- Function: end a gas tube on the flat top of an aluminium vacuum lid, gas-tight, so that it can be taken off. One loop of tube has such an end at each side.
- Datum: a 4.6 mm port in the lid's top. The tube, 6.35 mm outside and 4.6 mm inside, comes straight down on the port's axis.
- Room: towards the lid's rim the flat ends 9 mm from the axis. Sideways there is free space.
- The lid can take threads up to 7 mm deep.
- Inside: vacuum, or nitrogen up to 10 mbar over atmosphere. The joint must not leak into the vacuum.
- The lid runs at 120 °C.
- Need: 40 a year.

The tight side is towards the rim, with only 9 mm, so the foot is long and narrow: 16 mm across and 30 mm along, with its two screws in the free direction. They are M3, at 10.5 mm either side of the axis.

It is milled from 316L flat bar, because the tube is welded to it and the bore carries clean gas. On top, a socket of 6.4 mm, 3 mm deep, locates the tube for welding. Below it the 4.6 mm bore runs on without a step.

The underside has a groove for an O-ring 7 mm inside and 2 mm thick. It is 1.5 mm deep, which squeezes the ring by 25% once the foot sits metal to metal. The groove's outside is 12.5 mm, leaving 1.75 mm of wall at the narrow sides. A height of 7 mm leaves 2.5 mm of metal between socket and groove levels.

The part in CadQuery (millimetres):

```python
"""Tube foot."""

import cadquery as cq

CLEAR = {3: 3.4}
GAS_BORE = 4.6
GAS_SOCKET = (6.4, 3)
TUBE_FOOT = (16, 30, 7)
FOOT_SCREWS = [(0, -10.5), (0, 10.5)]
STANDARD = {
    "Foot seal": "ORING 7x2",
}


def o_ring(name):
    return [float(size) for size in STANDARD[name].split()[1].split("x")]


def groove_sizes(name):
    """Outside, land and depth of the face groove that stretches this O-ring a little and squeezes it by a quarter."""
    inside, cord = o_ring(name)
    land = round(1.02 * inside, 1)
    return round(land + 2.7 * cord, 1), land, 0.75 * cord


def seal_groove(name):
    outside, land, depth = groove_sizes(name)
    return cq.Workplane("XY").circle(outside / 2).circle(land / 2).extrude(depth)


def make_plate(size, d, holes, r=2):
    """A flat rectangle about the origin, with holes of one size."""
    return (
        cq.Workplane("XY")
        .box(*size, centered=(True, True, False))
        .edges("|Z")
        .fillet(r)
        .cut(cq.Workplane("XY").pushPoints(holes).circle(d / 2).extrude(size[2]))
    )


foot = (
    make_plate(TUBE_FOOT, CLEAR[3], FOOT_SCREWS, 3)
    .cut(seal_groove("Foot seal"))
    .faces(">Z")
    .workplane(origin=(0, 0, TUBE_FOOT[2]))
    .cboreHole(GAS_BORE, *GAS_SOCKET)
)

result = foot
```
